Inside a drone's battery, two soft pouch cells lie behind a small circuit board, and a moving latch works under that board. One piece must keep all three apart.

The datum is the case's inner floor, at the front of the cells; y is forward.
- Cells: the lower one, 17.5 g, has a foam cushion that fills y 0 to 0.8 and pushes with 7 N in a knock.
- The cells' tabs go forward to the board within 9.5 mm of the middle, between heights 6.3 and 8.1 mm. A rib of the lid comes down to 8.1 mm.
- Board: underside at 6.5 mm, from y 2.0, with small parts below it. It rests on two posts at x 11.8 and -11.8, y 6.1, which are 2.5 mm thick at mid height.
- Latch: its 8 mm wide leaf rises to 0.9 mm at y 1.8, and the 11.4 mm wide plate under the leaf to 0.6 mm. Further forward the latch rises to 3.9 mm, and finger openings lie below it.
- Case walls: 15.1 mm either side at mid height, 13.8 mm near the floor; front wall at y 10.0. Two ledges over the latch begin at y 1.9, from 4.3 to 8 mm either side of the middle, and reach up to 2.4 mm. The leaf's seat, 16.4 mm wide, stands 0.2 mm off the floor.
- Flame-retardant, electrically insulating, 1,000,000 a year.

Cells, board and latch meet along two planes, so the tray is an upright wall with a shelf in front of it.

The wall is 1 mm thick and stands just ahead of the foam. Its middle ends at 6.3 mm, which leaves a slot 19.8 mm wide for the tabs. Its sides go up to the lid's rib, so the leaf's seat and the lid hold the tray between them. The foot is stepped up in the middle, and the bent leaf passes under it.

The shelf's underside is at 4.1 mm, just over the lifted latch, and its top leaves 1.4 mm for the parts under the board. It shuts the board off from the finger openings, and braces the wall against the cell's 7 N. Two 2.7 mm holes slip over the posts and locate it without screws.

It is moulded in PC-ABS V0, a straight pull parted through the shelf, so no slides are needed.

CAD program (FreeCAD, mm):

```python
"""Cell tray. The lower half of the wall ahead of the cells, and a shelf that shuts the gauge board off from the latch's openings.

z is up and y forward; the brief's datum lies at y 7.9, z 2.7 here.
"""

import math
import FreeCAD as App
import Part
from FreeCAD import Vector

COVER_WALL = 1.0  # pieces of PC-ABS and PC
PACK_FRONT = 19
LATCH_HALF = 5.7
LATCH_REAR = 8.6
LATCH_Z = 2
LATCH_SWING = 5
LEAF_T = 0.3
LEAF_HALF = 4
LEAF_Z = LATCH_Z + 0.9
CASE_STAKE = (2, 0.3)
STAKE_HEAD = (3.6, 0.35)
LATCH_PIVOT = (CASE_STAKE[1] + STAKE_HEAD[0] / 2 + LATCH_REAR) / 2  # the middle of the leaf's free length
BULKHEAD_Y = (8.7, 9.7)
TRAY_Z = (6.8, 7.8)
TAB_SLOT = (9.9, 9, 10.8)
GAUGE_POST = (11.8, 14)


def both(*spots):
    """Each spot, and its twin on the left side."""
    return [(side * x, *rest) for x, *rest in spots for side in (1, -1)]


def across(points, x0, x1):
    """A side profile (y, z), drawn from x0 to x1."""
    wire = Part.makePolygon([Vector(x0, y, z) for y, z in points + points[:1]])
    return Part.Face(wire).extrude(Vector(x1 - x0, 0, 0))


def lengthwise(points, y0, y1):
    """A cross section (x, z), drawn from y0 to y1."""
    wire = Part.makePolygon([Vector(x, y0, z) for x, z in points + points[:1]])
    return Part.Face(wire).extrude(Vector(0, y1 - y0, 0))


def latch_lift(y):
    return (y - LATCH_PIVOT) * math.tan(math.radians(LATCH_SWING))


(rear, front), (low, high), (slot, sill, top) = BULKHEAD_Y, TRAY_Z, TAB_SLOT
over_leaf = LEAF_Z + LEAF_T + latch_lift(front) + 0.1
half = [(LEAF_HALF + 0.3, over_leaf), (LEAF_HALF + 0.5, over_leaf - LEAF_T), (LATCH_HALF + 0.3, over_leaf - LEAF_T), (LATCH_HALF + 0.5, LEAF_Z),
        (13.6, LEAF_Z), (14.5, 3.8), (14.85, 5.4), (14.95, low), (14.95, high), (14.85, top), (slot + 0.1, top), (slot, sill)]
side = [(rear + 0.04, LEAF_Z), (front - 0.04, LEAF_Z), (front, low), (PACK_FRONT - COVER_WALL - 0.25, low), (PACK_FRONT - COVER_WALL - 0.25, high),
        (front, high), (front - 0.04, top), (rear + 0.04, top), (rear, high), (rear, low)]
tray = across(side, -16, 16)
tray = tray.common(lengthwise(half + [(-x, z) for x, z in half[::-1]], 0, 20))
for x, y in both(GAUGE_POST):
    tray = tray.cut(Part.makeCylinder(1.35, high - low + 2, Vector(x, y, low - 1)))

result = tray.removeSplitter()
Part.show(result)
```
